Each driven front wheel of a rough-ground machine needs a cover against thrown mud; it isn't a step. Seen from the axle's centre, the unladen tyre has a radius of 221.5 mm. A battery box has its front face 190 mm behind that centre and its underside 150 mm above it, with the corner between them rounded to 5 mm, and the axle shifts sideways beneath it. The cover is carried by an upright steel plate whose outer face is 27 mm inboard of the tyre; the tyre is 235 mm wide. With two to a machine, 120 are made a year, for outdoor use.

The tight place is the battery box's lower corner, only about 23 mm from the tyre. A rolled arc would follow the wheel, but three plain bends do it well enough and need only the press brake. The guard is a strip of 3 mm S235, laser-cut and folded by 18, 35 and 29 degrees. Its flat top passes 11 mm over the tyre. The steep rear leg threads between tyre and box, with about 14 mm on the tyre's side and between 5 and 6 to the box's rounded corner. At 186 mm wide it covers the inner two thirds of the tread, and one long edge is welded to the carrying plate, as far back as the plate goes: it ends 184 mm behind the axle's centre, and the last 35 mm or so of the rear leg stand free. The bends stiffen the strip across its free width. The end corners are rounded to 16 mm, because legs brush past them.

CAD program (CadQuery, mm):

```python
"""Mudguard.

In its section x runs to the rear and y up from the floor, with the axle's centre at (0, 215); z runs across the machine, from the middle of the strip.
"""

import cadquery as cq

MUDGUARD_W, MUDGUARD_LINE = 186, [(206, 338), (165, 392), (80, 451), (-70, 451), (-125, 421)]


def beside(points, t):
    """The line at distance t to the left of the points, with mitred corners."""
    ways = [(b - a).normalized() for a, b in zip(points, points[1:])]
    left = [cq.Vector(-w.y, w.x) for w in ways]
    left = [left[0], *left, left[-1]]
    return [p + (m + n) * (t / (1 + m.dot(n))) for p, m, n in zip(points, left, left[1:])]


def at(points):
    """Picks the edges whose centres lie on the points."""
    return lambda e: any((e.Center() - p).Length < 0.01 for p in points)


def bent(points, t, r, z0, z1):
    """A strip that is bent about lines along z: the sheet lies to the left of the points, with inside radius r."""
    near = [cq.Vector(*p, 0) for p in points]
    far = beside(near, t)
    middle = cq.Vector(0, 0, (z0 + z1) / 2)
    return (
        cq.Workplane("XY")
        .workplane(offset=z0)
        .polyline(near + far[::-1])
        .close()
        .extrude(z1 - z0)
        .edges("|Z")
        .filter(at([p + middle for p in near[1:-1]]))
        .fillet(r + t)
        .edges("|Z")
        .filter(at([p + middle for p in far[1:-1]]))
        .fillet(r)
    )


half = MUDGUARD_W / 2
mudguard = (
    bent(MUDGUARD_LINE, 3, 3, -half, half)
    .edges("%LINE")
    .filter(lambda e: abs(e.Length() - 3) < 0.01)
    .fillet(16)
)

result = mudguard
```
